- Role: the table of a linear-axis carriage. It joins two guide blocks, two hanging side plates and the user's tooling.
- Datum: the plane of the block tops, midway between the side plates and at mid-carriage.
- Guide blocks: centred 17.5 mm toward the drive side, at 60 mm each way along the travel. Each has four M5 threads, 6 mm deep, at 32 mm across by 36 mm along.
- Side plates: 220 mm long, inner faces 80 mm each side of the datum. Each brings four M8 screws at 27.5 and 82.5 mm each way, 10 mm up.
- Locating pins, 6 mm, at the same height: 55 mm each way on the drive side, 98 mm on the far side.
- Tooling: eight M8 screws from above, in rows 47.5 mm toward the drive side and 42.5 mm toward the far side, at 22.5 and 92.5 mm each way.
- Nothing may stand more than 25 mm above the block tops.
- Load: 100 kg, with 1,000 N along the travel and 2,500 N in a stop.
- The drive-side plate carries a pinion, so squareness sets its mesh.
- Yearly need: 200.

Everything on the carriage takes its position from this plate, so its accuracy lies in a few faces. It is milled from 6061-T6 and black anodised. The underside and both long edges are cut in one set-up, with the block seat flat within 0.02 mm and the edges square to it within 0.01 mm.

The plate is 160 x 220 x 20 mm. At 20 mm the edge screws sit at mid-thickness, with 6 mm of metal above and below each M8 thread. Those threads are 17 mm deep.

The block screws go in from above. Counterbores leave 11 mm under each head, so an M5 x 16 screw enters the block by 5 mm of its 6 and its head stays below the load face. The tooling holes are drilled through and tapped 18 mm deep from the top.

The pin holes are reamed to 5.98 mm, tight on the pins, so the pins stay in this plate when a side plate comes off.

The part in CadQuery (millimetres):

```python
"""Top plate. z = 0 is the load face. The side plates are screwed and dowelled to the long edges."""

import math
import cadquery as cq

TAP_DRILL = {4: 3.3, 5: 4.2, 6: 5.0, 8: 6.8}
CLEARANCE = {4: 4.5, 5: 5.5, 6: 6.6, 8: 9.0}
COUNTERBORE = {5: 10, 6: 11, 8: 14}
DRILL_POINT = 140
LEAD_IN = 0.5
BEAM_WIDTH = 90
GRID = 45
TOP_RAIL_X = -GRID / 2
BLOCK_HEIGHT = 30
BLOCK_HOLES_ACROSS, BLOCK_HOLES_ALONG, BLOCK_SPACING = 32, 36, 120
BLOCK_THREAD = 5
CARRIAGE_LENGTH = 220
TOP_THICK = 20
DRIVE_GAP = 40
JOINT_SCREWS, JOINT_PITCH, JOINT_THREAD = 4, 55, 8
JOINT_TAP_DEPTH = 17
JOINT_DRILL_DEPTH = 21
SCREW_GRIP = 11  # plate left under each sunk head
DOWEL_LENGTH = 20
DOWEL_DRILL = 5.8
DOWEL_DRILL_DEPTH = 13
DOWEL_PRESS = 5.98
DRIVE_DOWEL_SPACING, FAR_DOWEL_SPACING = 110, 196  # unlike, so that the side plates can't be swapped
LOAD_THREAD, LOAD_ROWS, LOAD_STATIONS = 8, (-52.5, 37.5), (-92.5, -22.5, 22.5, 92.5)
LOAD_TAP_DEPTH = 18
DRIVE_X, FAR_X = -BEAM_WIDTH / 2 - DRIVE_GAP, BEAM_WIDTH / 2 + BLOCK_HEIGHT
TOP_WIDTH, TOP_X = FAR_X - DRIVE_X, (FAR_X + DRIVE_X) / 2


def row(count, pitch):
    """Evenly spaced stations, centred on 0."""
    return [(k - (count - 1) / 2) * pitch for k in range(count)]


BLOCK_HOLES = [(u, v + b) for b in row(2, BLOCK_SPACING) for v in row(2, BLOCK_HOLES_ALONG) for u in row(2, BLOCK_HOLES_ACROSS)]
TOP_BLOCK_HOLES = [(TOP_RAIL_X - TOP_X + u, v) for u, v in BLOCK_HOLES]
LOAD_HOLES = [(x - TOP_X, y) for x in LOAD_ROWS for y in LOAD_STATIONS]
JOINT_HOLES = [(u, -TOP_THICK / 2) for u in row(JOINT_SCREWS, JOINT_PITCH)]
DRIVE_DOWELS = [(u, -TOP_THICK / 2) for u in row(2, DRIVE_DOWEL_SPACING)]
FAR_DOWELS = [(u, -TOP_THICK / 2) for u in row(2, FAR_DOWEL_SPACING)]


def point_length(diameter):
    return diameter / 2 / math.tan(math.radians(DRILL_POINT / 2))


def blind_hole(diameter, depth, drill, drill_depth, lead_in=0):
    """A tapped or reamed hole down -z, with the drilled hole and its point below."""
    mouth = [(diameter / 2 + lead_in, 0), (diameter / 2, -lead_in)] if lead_in else [(diameter / 2, 0)]
    profile = [(0, 0), *mouth, (diameter / 2, -depth), (drill / 2, -depth), (drill / 2, -drill_depth), (0, -drill_depth - point_length(drill))]
    return cq.Workplane("XZ").polyline(profile).close().revolve(360, (0, 0, 0), (0, 1, 0)).val()


tapped = blind_hole(JOINT_THREAD, JOINT_TAP_DEPTH, TAP_DRILL[JOINT_THREAD], JOINT_DRILL_DEPTH)
reamed = blind_hole(DOWEL_PRESS, DOWEL_LENGTH / 2, DOWEL_DRILL, DOWEL_DRILL_DEPTH, LEAD_IN)
plate = (
    cq.Workplane("XY")
    .box(TOP_WIDTH, CARRIAGE_LENGTH, TOP_THICK)
    .translate((0, 0, -TOP_THICK / 2))
    .pushPoints(TOP_BLOCK_HOLES)  # pattern of two HGH20CA blocks
    .cboreHole(CLEARANCE[BLOCK_THREAD], COUNTERBORE[BLOCK_THREAD], TOP_THICK - SCREW_GRIP)
    .pushPoints(LOAD_HOLES)  # drilled through, tapped from the load face
    .cboreHole(TAP_DRILL[LOAD_THREAD], LOAD_THREAD, LOAD_TAP_DEPTH)
)
for side, dowels in ((-1, DRIVE_DOWELS), (1, FAR_DOWELS)):
    edge = cq.Workplane(cq.Plane((side * TOP_WIDTH / 2, 0, 0), (0, side, 0), (side, 0, 0)))
    plate = plate.cut(edge.pushPoints(JOINT_HOLES).eachpoint(lambda loc: tapped.moved(loc), True))
    plate = plate.cut(edge.pushPoints(dowels).eachpoint(lambda loc: reamed.moved(loc), True))

result = plate
```
